- A suction tube of 3 mm passes from a water tank into a dry pump compartment. This part seals it in the partition.
- Datum: the tube's axis in the middle of the partition, which is 2.5 mm thick.
- The tank's lower half has an open-topped notch in the partition: 5.2 mm wide at the top, 5.1 at the bottom, from 2.5 below the axis to 2.5 above.
- The upper half closes the notch at that upper level when the two are welded. Nobody can reach the seal afterwards.
- It must stay in place by itself until then, and let the tube be threaded.
- Water stands up to 40 mm above it; it must stay tight for the robot's life.
- 300,000 a year.

Since nothing can be tightened later, closing the tank has to make the seal. The grommet is a soft block, a little too large for its notch on every side.

Its middle is 5.9 mm wide and 5.7 high, in a notch of 5.2 by 5.0. The notch squeezes it by about an eighth in width as it is pushed in, and the weld by as much in height; that also presses the 3 mm hole onto the 3 mm tube. Forty millimetres of water are only 0.4 kPa. Silicone keeps its spring in water for years, and takes the shape in a simple press mould.

Flanges 1.2 mm thick and 8.4 wide stand on both faces of the partition, 2.8 mm apart, and overlap the notch by 1.6 mm a side. They hold the grommet while the tube is threaded and the tank closed. They are no higher than the middle, so it can be pushed in from above.

The model, in CadQuery:

```python
"""Tube grommet. Squeezed round the suction tube by the two halves of the partition. The tube runs along z, and y is up."""

import cadquery as cq

SIDES = (1, -1)

result = cq.Workplane("XY").box(5.9, 5.7, 2.8)
for s in SIDES:
    result = result.union(cq.Workplane("XY", origin=(0, 0, s * 1.4)).rect(8.4, 5.7).extrude(s * 1.2))
result = result.cut(cq.Workplane("XY", origin=(0, 0, -3)).circle(3 / 2).extrude(6))
```
